Please draw the bumper that keeps a bow transducer off the deck. It stands just behind the transducer and takes the vehicle's weight when that is set down: 280 N, pushing toward the hull. One for each vehicle, 40 a year, always wet with sea water.

Radii are from the hull's axis.

- It stands on a curved stainless plate of 100.5 mm outer radius, to which it will be welded. The plate is 72 mm wide, measured across.
- The transducer's tip is at radius 138 and wants at least 8 mm of clearance from a flat deck.
- A fairing passes through, 38 mm wide, with its top at radius 135.
- A 6.35 mm rod will run forward from the middle of the bumper, past the transducer's tip, to a second foot.

Keep within radius 160, and avoid edges that catch lines or weed.

A bent round rod has no edges to catch a line, and it welds cleanly to the plate. I use 316 stainless of 6.35 mm diameter, the same as the forward rod.

The hoop is a plain U. Its legs stand 56 mm apart between centres, so they clear the fairing by almost 6 mm on each side and land wholly on the plate. The crossbar's outer face lies at radius 150, 12 mm beyond the transducer's tip. Its underside clears the fairing by more than 8 mm.

With 280 N in the middle of the bar, treated as a loose beam, bending is 280 x 56 / 4 / 25 = 157 MPa. Soft 316 yields at about 205 MPa, and the stiff corners and the forward rod take part of the load.

Both corners bend to a 13 mm centre-line radius, about twice the rod's diameter. The ends are cut square. Each touches the curved plate at its inner side, and the weld fills the wedge of less than 2 mm that remains.

The part in CadQuery (millimetres):

```python
"""Guard hoop."""

import math
import cadquery as cq

AXIS_HEIGHT = 150
HULL_R = 95.25
CHIN_FOOT_T = 3
ROD_D = 6.35
HOOP_W = 56
HOOP_BEND = 13
GUARD_R = AXIS_HEIGHT - ROD_D / 2
SHEET = 2.28
PLATE_R = HULL_R + CHIN_FOOT_T
GUARD_SEAT = PLATE_R + SHEET
HOOP_FOOT = math.sqrt(GUARD_SEAT**2 - (HOOP_W / 2 - ROD_D / 2) ** 2)

path = (
    cq.Workplane("YZ")
    .moveTo(-HOOP_W / 2, HOOP_FOOT)
    .lineTo(-HOOP_W / 2, GUARD_R - HOOP_BEND)
    .tangentArcPoint((-HOOP_W / 2 + HOOP_BEND, GUARD_R), relative=False)
    .lineTo(HOOP_W / 2 - HOOP_BEND, GUARD_R)
    .tangentArcPoint((HOOP_W / 2, GUARD_R - HOOP_BEND), relative=False)
    .lineTo(HOOP_W / 2, HOOP_FOOT)
    .wire()
)

result = (
    cq.Workplane("XY", origin=(0, -HOOP_W / 2, HOOP_FOOT))
    .circle(ROD_D / 2)
    .sweep(path)
)
```
